The lid of a heated and cooled laboratory bath needs an outer cover that carries its handle. Datum: midway between the two handle screws, on top of the lid's insulating slab; x forward, z up.

- Slab underneath: x -105 to 118 mm, y ±125 mm, corners of 21 mm radius. Cover it fully.
- Handle on top: 136 mm long across the lid and 15 mm wide, held by M3 screws from below at y ±55 mm.
- The control head hangs over the lid behind x -83 mm; its underside is 6.5 mm or more above the datum. The lid is drawn out forward from under it.
- Available deck: x -115 to 130 mm, y ±140 mm.
- The lid stays shut by weight alone, yet is lifted with one hand.
- Splashes of water, glycol, alcohol and silicone oil; frequent wiping.
- 2,500 a year.

I chose 1.2 mm 304 stainless sheet, laser cut and brushed, because it stands the bath liquids and wiping without a coating. It measures 225 x 252 mm and overhangs the slab by 1 mm on every side. The front corners have 22 mm radius, which keeps that margin round the slab's 21 mm corners.

The sheet weighs 225 x 252 x 1.2 mm x 7.9 g/cm³ = 0.54 kg. That 5 N helps to hold the lid down and is still light in one hand.

There is only one bend. From a crease 17 mm before the rear edge, the sheet rises by 2 mm. Its top there is 3.2 mm above the slab, so at least 3.3 mm remains under the control head for drawing the lid out.

Two 3.4 mm holes pass the M3 handle screws.

The model, in OpenSCAD:

```openscad
// Lid skin. The brief's datum lies at x 311, y 0, z 510.5 here; x is forward and z up, as in the brief.

$fn = 96;

DECK_Z = 500;
SKIN_T = 1.2;
M3_CLEAR = 3.4;
LID_X = [205, 430];
LID_W = 252;
LID_R = 22;
LID_CREASE = 222;
LID_LIP = 2;
SEAL_T = 2.5;
SLAB_T = 8;
LID_Z = DECK_Z + SEAL_T + SLAB_T;
HANDLE_X = 311;
HANDLE_SCREWS = [for (y = [-55, 55]) [HANDLE_X, y]];

rear = LID_X[0];
front = LID_X[1];
lip_angle = atan2(LID_LIP, LID_CREASE - rear);
eps = 0.01;

module holes(z, d, spots, reach = 2) {
    for (p = spots)
        translate([p[0], p[1], z - reach])
            cylinder(d = d, h = 2 * reach);
}

function arc(c, r, from, to, steps = 8) =
    [for (i = [0:steps])
        let (a = from + (to - from) * i / steps)
        c + r * [cos(a), sin(a)]];

// Sheet bent up at the crease; the inside radius is one thickness.
module folded(t, width) {
    bend = [LID_CREASE + 2 * t * tan(lip_angle / 2), LID_Z + 2 * t];
    lip = [rear, LID_Z + LID_LIP];
    rotate([90, 0, 0])
        linear_extrude(width, center = true)
            polygon(concat(
                [lip],
                arc(bend, 2 * t, -90 - lip_angle, -90),
                [[front, LID_Z], [front, LID_Z + t]],
                arc(bend, t, -90, -90 - lip_angle),
                [lip + t * [sin(lip_angle), cos(lip_angle)]]
            ));
}

// Waste outside a rounded corner at the origin, with the sheet towards +x and +y.
module corner_waste(r) {
    translate([0, 0, -eps])
        linear_extrude(SKIN_T + 2 * eps)
            difference() {
                translate([-eps, -eps]) square(r + eps);
                translate([r, r]) circle(r);
            }
}

difference() {
    folded(SKIN_T, LID_W);

    for (side = [0, 1])
        mirror([0, side, 0]) {
            translate([front, -LID_W / 2, LID_Z])
                rotate([0, 0, 90])
                    corner_waste(LID_R);
            // The rear corners are rounded square to the sloping lip.
            translate([rear, -LID_W / 2, LID_Z + LID_LIP])
                rotate([0, lip_angle, 0])
                    corner_waste(3);
        }

    holes(LID_Z, M3_CLEAR, HANDLE_SCREWS);
}
```
